Design the top cover of a disinfection robot's head, wiped daily and wetted by peroxide mist. Heights are from the top edge of the round rim below it, which is 420 mm across and 3 mm thick. A clamp plate at 66 mm supports the cover and has three M3 threads on a 55 mm radius, at 0, 120 and 240 degrees. A 46 mm filler neck, whose 64 mm flange is bonded tight under the cover, rises in the middle, under a cap 140 mm across and 9 mm high whose top lies flush at 78 mm. At the same three angles sit flush grilles, 73 x 177 x 0.8 mm, centred at radius 144 and height 55 mm and leaning 28 degrees outward. Between them, at 60, 180 and 300 degrees, three mist nozzles with 23.8 mm spigots and 42 mm flanges stand at radius 135 and height 69 mm, leaning 22 degrees. Spilt liquid must run to the neck. We build 300 a year.

A 420 mm cover with soft changes of shape suits vacuum forming over a single tool, and 300 a year doesn't justify more. I use ASA, which stands sunlight and wiping; the lamps' 254 nm light, thrown back by walls and ceiling, will yellow it in time. The cover has about 1.3 times the area of its outline, so it is formed from 4 mm sheet, which thins to about the 3 mm drawn.

The base shape is a cone, so it leaves the tool easily. The grilles and nozzles need flat seats at their own angles. I let six flats blend out of the cone, with no steps to trap dirt or thin the sheet.

In the middle a dish sinks 9 mm. It takes the cap flush and gathers spills round a 46.4 mm hole for the neck. Its floor is flat, so a last film must be wiped; it rests on the clamp, held by three countersunk M3 screws.

Each grille's seat is routed afterwards, 0.8 mm deep with 0.2 mm of play. The opening inside is 5 mm smaller all round, which leaves a ledge 2.2 mm thick to bond on. The nozzles get 24 mm holes. The edge is trimmed level, 0.2 mm above the rim, so the lid seats on the clamp and not on its edge.

CAD program (CadQuery, mm):

```python
"""Head lid. z = 0 is the floor under the robot; the rim's top edge, from which the brief counts heights, lies at z = 1315."""

import math
import cadquery as cq

WALL = 3  # the lid's wall after forming
SEAM = 0.2
BAYS = (0, 120, 240)
DOORS = (60, 180, 300)
HEAD_R = 210
HEAD_TOP = 1393
RIM_Z = (1285, 1315)
CAP_R, CAP_SEAT = 70, 1384
LID = [(HEAD_R, RIM_Z[1]), (HEAD_R - 1, 1329, 12), (98, HEAD_TOP, 30), (CAP_R, HEAD_TOP)]
LID_SEAT = [(240, 1290), (240, HEAD_TOP + 30), (CAP_R + 30, HEAD_TOP + 8), (CAP_R + 3, HEAD_TOP - 1, 4), (CAP_R + 1.5, CAP_SEAT, 2), (0, CAP_SEAT)]
LID_RINGS, PAD_BLEND, BOSS_BLEND = 48, 36, 56
GRILLE_AT, GRILLE_LEAN, GRILLE, GRILLE_T = (144, 1370), 28, (73, 177), 0.8
NOZZLE_AT, NOZZLE_LEAN, NOZZLE_D = (135, 1384), 22, 42
LID_SCREW_R = 55
FILLER_D = 46
CLEARANCE = {3: 3.4, 4: 4.5, 5: 5.5, 6: 6.6, 8: 9}


def sin(angle):
    return math.sin(math.radians(angle))


def cos(angle):
    return math.cos(math.radians(angle))


def polar(r, angle):
    return r * cos(angle), r * sin(angle)


def circle_of(r, angles):
    return [polar(r, a) for a in angles]


def leaning(x, z, lean):
    """A workplane whose z leans outward from upright."""
    return cq.Workplane(cq.Plane((x, 0, z), (cos(lean), 0, -sin(lean)), (sin(lean), 0, cos(lean))))


def path(points, plane="XY"):
    """Lines through the points, with an arc wherever a point gives a radius."""
    spots = [cq.Vector(*p[:2]) for p in points]
    line = cq.Workplane(plane).moveTo(spots[0].x, spots[0].y)
    for k in range(1, len(points) - 1):
        spot, p = spots[k], points[k]
        if len(p) > 2 and p[2] > 0:
            back, on = (spots[k - 1] - spot).normalized(), (spots[k + 1] - spot).normalized()
            half = math.degrees(back.getAngle(on)) / 2
            leg = p[2] * cos(half) / sin(half)
            start, end = spot + back * leg, spot + on * leg
            middle = spot + (back + on).normalized() * (p[2] / sin(half) - p[2])
            line = line.lineTo(start.x, start.y).threePointArc((middle.x, middle.y), (end.x, end.y))
        else:
            line = line.lineTo(spot.x, spot.y)
    return line.lineTo(spots[-1].x, spots[-1].y)


def inset(profile, depth):
    """The profile moved into its material; corner radii keep their centres."""
    spots = [cq.Vector(*p[:2]) for p in profile]
    ways = [(b - a).normalized() for a, b in zip(spots, spots[1:])]
    moved = []
    for spot, p, a, b in zip(spots, profile, [ways[0], *ways], [*ways, ways[-1]]):
        q = spot + cq.Vector(-a.y - b.y, a.x + b.x) * (depth / (1 + a.dot(b)))
        moved.append((q.x, q.y, *[max(r - depth * math.copysign(1, a.cross(b).z), 0) for r in p[2:]]))
    return moved


def run_on(profile, length):
    """The profile with its free ends drawn on, past where a cover is trimmed."""
    def further(end, before):
        q = cq.Vector(*end[:2]) + (cq.Vector(*end[:2]) - cq.Vector(*before[:2])).normalized() * length
        return q.x, q.y
    return [further(profile[0], profile[1]), *profile[1:-1], further(profile[-1], profile[-2])]


def turned(profile, depth=0):
    """The solid of revolution inside a profile, less a skin of that depth."""
    points = inset(profile, depth)
    return path([(0, points[0][1]), *points], "XZ").close().revolve(360, (0, 0, 0), (0, 1, 0))


PAST = 12  # how far a body runs on beyond its cover's trimmed edge


def ease(t):
    return (1 - math.cos(math.pi * min(max(t, 0), 1))) / 2


def flat_top(spot, angle, centre, lean, size, radius, blend):
    """For a point of the lid's cone: how far above it a leaning, flat top lies, and how fully the lid follows it there."""
    x, y = polar(spot.x, angle)
    beside = math.hypot(max(abs(x - centre[0]) / cos(lean) - size[0] / 2, 0), max(abs(y) - size[1] / 2, 0)) - radius
    return centre[1] - (x - centre[0]) * sin(lean) / cos(lean) - spot.y, ease(1 - beside / blend)


def lid_rings():
    """Points of the lid's face, ring by ring from the rim inward: a cone, from which grille pads and nozzle bosses blend out."""
    line, rings = path(run_on(LID, PAST)).wire().val(), []
    for k in range(LID_RINGS + 1):
        spot, lifts = line.positionAt(k / LID_RINGS), []
        fade = ease((spot.x - CAP_R - 8) / 25) * sin(90 * min(max(HEAD_R - 1.5 - spot.x, 0) / 13, 1))
        for angle in range(0, 61, 2):
            pad, on_pad = flat_top(spot, angle, GRILLE_AT, GRILLE_LEAN, GRILLE, 0, PAD_BLEND)
            boss, on_boss = flat_top(spot, 60 - angle, NOZZLE_AT, NOZZLE_LEAN, (0, 0), NOZZLE_D / 2 - 3, BOSS_BLEND)
            lifts.append(fade * (pad * on_pad * (1 - on_boss) + boss * on_boss * (1 - on_pad)) / (1 - on_pad * on_boss))
        rings.append([cq.Vector(*polar(spot.x, 2 * i), spot.y + lift) for i, lift in enumerate(3 * (lifts + lifts[-2:0:-1]))])
    return rings


def lid_body(rings, depth):
    sections = []
    for k, ring in enumerate(rings):
        below, above = rings[max(k - 1, 0)], rings[min(k + 1, LID_RINGS)]
        points = [p - (ring[(i + 1) % len(ring)] - ring[i - 1]).cross(above[i] - below[i]).normalized() * depth for i, p in enumerate(ring)]
        edge = cq.Edge.makeSpline(points[24:] + points[:24], periodic=True, parameters=list(range(len(points) + 1)))
        sections.append(cq.Wire.assembleEdges([edge]))
    return cq.Workplane(obj=cq.Solid.makeLoft(sections)).intersect(turned(LID_SEAT, depth))


def grille_outline(margin=0):
    return (
        cq.Sketch()
        .rect(GRILLE[0] + 2 * margin, GRILLE[1] + 2 * margin)
        .vertices()
        .fillet(3.2 if margin >= 0 else 6)
    )


LID_SCREWS = circle_of(LID_SCREW_R, BAYS)
SPIGOT_D, GRILLE_LEDGE, FILLER_HOLE = 24, 5, FILLER_D + 0.4

rings = lid_rings()
trim = (
    cq.Workplane(origin=(0, 0, RIM_Z[1] + SEAM))
    .rect(800, 800)
    .extrude(HEAD_TOP + 10 - RIM_Z[1] - SEAM)
)
lid = lid_body(rings, 0).cut(lid_body(rings, WALL)).intersect(trim)

grille_place = leaning(*GRILLE_AT, GRILLE_LEAN)
grille_seat = grille_place.workplane(offset=-GRILLE_T).placeSketch(grille_outline(0.2)).extrude(2)
grille_opening = leaning(*GRILLE_AT, GRILLE_LEAN).placeSketch(grille_outline(-GRILLE_LEDGE)).extrude(-2 * WALL)
for a in BAYS:
    lid = lid.cut(grille_seat.rotate((0, 0, 0), (0, 0, 1), a))
    lid = lid.cut(grille_opening.rotate((0, 0, 0), (0, 0, 1), a))

spigot_hole = (
    leaning(*NOZZLE_AT, NOZZLE_LEAN)
    .workplane(offset=1)
    .circle(SPIGOT_D / 2)
    .extrude(-(WALL + 3))
)
for a in DOORS:
    lid = lid.cut(spigot_hole.rotate((0, 0, 0), (0, 0, 1), a))

cap_seat = cq.Workplane(origin=(0, 0, CAP_SEAT))
lid = lid.cut(cap_seat.workplane(offset=1).circle(FILLER_HOLE / 2).extrude(-(WALL + 2)))

# For ISO 10642 heads.
lid = (
    lid.copyWorkplane(cq.Workplane(origin=(0, 0, CAP_SEAT)))
    .pushPoints(LID_SCREWS)
    .cskHole(CLEARANCE[3], 2 * 1.12 * 3, 90, WALL + 1)
)

result = lid
```
